Vacuum must pass from a fixed hose into the lower end of a robot shaft that turns endlessly. Heights are measured down from the underside of the deck that carries this part.

- Shaft nose: 11.8 mm across, ending 17 mm down. It carries two O-rings of 1.5 mm cord, 7 and 13 mm down, in grooves of 9.3 mm diameter. They should be squeezed by 10%.
- The deck has a 24 mm bore round the shaft, not exactly concentric with it.
- Hose: 4 × 2.5 mm, on an M5 barb with a 7.5 mm hexagon and 5 mm of thread.
- The deck rides up and down. At its lowest, the floor is 41 mm below it, and a fan stands 16 mm to one side of the axis, with its top 24.5 mm down. The hose leaves on the other side.
- 80 kPa below air; the shaft turns at 240°/s.
- Make 300 a year.

The O-rings turn with the shaft, so this part has to offer them a smooth, hard bore in line with the nose. It is turned from 6061-T6, hard anodised and polished in the bore. The rubbing speed is only π × 12 × 240/360 = 25 mm/s.

A 12 mm bore gives the 10% squeeze. The nose has just 0.1 mm of clearance all round, so the 23.7 mm pilot sits loosely in the deck's 24 mm bore: the union centres itself on the nose before its three M3 screws are tightened. Vacuum pulls it against the deck with π/4 × 12² × 0.08 = 9 N, so the screws carry little.

The port lies 22 mm down, below the nose, so the O-rings never cross its edge. A flat 12 mm from the axis seats the barb and leaves 6 mm of thread.

The body is 27 mm across, which clears the fan by 2.5 mm.

CAD program (build123d, mm):

```python
"""Foot union. It centres itself on the shaft's nose before its screws are tightened. Its flange's upper face lies on z = 0."""

import math
from build123d import *

def polar(radius, angles):
    return [(radius * math.cos(math.radians(a)), radius * math.sin(math.radians(a))) for a in angles]


def bolt_circle(diameter, count, start=0):
    return polar(diameter / 2, [start + k * 360 / count for k in range(count)])


WIDE_SLIP = 0.1
LEAD_IN = 0.4
CLEARANCE = {2: 2.4, 3: 3.4, 4: 4.5, 5: 5.5, 6: 6.6}  # ISO 273 medium
LOWER_DECK_Z = 52
NOSE_D = 12
UNION_Z, UNION_PORT_Z, UNION_D, UNION_PILOT, UNION_FLANGE_T, UNION_FLOOR_T, UNION_FLAT, UNION_FLAT_H = 25, 30, 27, 24, 5, 2, 12, 11
UNION_FLANGE_D = 44
UNION_PILOT_H = 6
UNION_SCREWS = bolt_circle(35, 3)
DOWN = (Align.CENTER, Align.CENTER, Align.MAX)


def top(points, z=0):
    return [Pos(x, y, z) for x, y in points]


def left(points, x=0):
    return [Pos(x, y, z) * Rot(0, -90, 0) for y, z in points]


def drill(places, diameter, depth):
    """Plain holes, and tapped ones at their major diameter."""
    with Locations(*places):
        Cylinder(diameter / 2, depth, align=DOWN, mode=Mode.SUBTRACT)


def pad(sketch, z0, z1, mode=Mode.ADD):
    extrude(Pos(0, 0, z0) * sketch, amount=z1 - z0, dir=(0, 0, 1), mode=mode)


def pocket(sketch, z0, z1):
    pad(sketch, z0, z1, Mode.SUBTRACT)


def span(x0, x1, y0, y1, mode=Mode.ADD):
    with Locations(((x0 + x1) / 2, (y0 + y1) / 2)):
        Rectangle(abs(x1 - x0), abs(y1 - y0), mode=mode)


def patch(x0, x1, y0, y1, radius=0):
    with BuildSketch() as outline:
        span(x0, x1, y0, y1)
        if radius:
            fillet(outline.vertices(), radius)
    return outline.sketch


def stepped(start, outside, inside=(), zero=0, edge=LEAD_IN):
    """Half section of a turned piece, from start upward in steps of (diameter, up to), with its corners chamfered. Heights count from zero."""
    def flank(rows):
        heights = [start, *(z for _, z in rows)]
        return [Vector(d / 2, z - zero) for (d, z1), z0 in zip(rows, heights) for z in (z0, z1)]

    ring = flank(outside) + flank(inside or [(0, outside[-1][1])])[::-1]
    points = []
    for before, here, after in zip(ring[-1:] + ring, ring, ring[1:] + ring[:1]):
        a, b = here - before, after - here
        broken = here.X > 0 and a.cross(b).Z > 0 and min(a.length, b.length) > 2.4 * edge > 0
        points += [here - a.normalized() * edge, here + b.normalized() * edge] if broken else [here]
    with BuildSketch(Plane.XZ) as section:
        Polygon(*points, align=None)
    return section.sketch


def turn(*steps, **sizes):
    revolve(stepped(*steps, **sizes), Axis.Z)


def foot_union_port():
    return left([(0, UNION_PORT_Z - LOWER_DECK_Z)], -UNION_FLAT), 5, UNION_FLAT - NOSE_D / 2 + 1


floor = UNION_Z - LOWER_DECK_Z
with BuildPart() as body:
    turn(floor, [(UNION_D, -UNION_FLANGE_T), (UNION_FLANGE_D, 0), (UNION_PILOT - 3 * WIDE_SLIP, UNION_PILOT_H)], [(0, floor + UNION_FLOOR_T), (NOSE_D, UNION_PILOT_H)])
    pocket(patch(-UNION_PILOT, -UNION_FLAT, -UNION_PILOT, UNION_PILOT), floor, floor + UNION_FLAT_H)
    drill(*foot_union_port())
    drill(top(UNION_SCREWS), CLEARANCE[3], UNION_FLANGE_T)

result = body.part
```
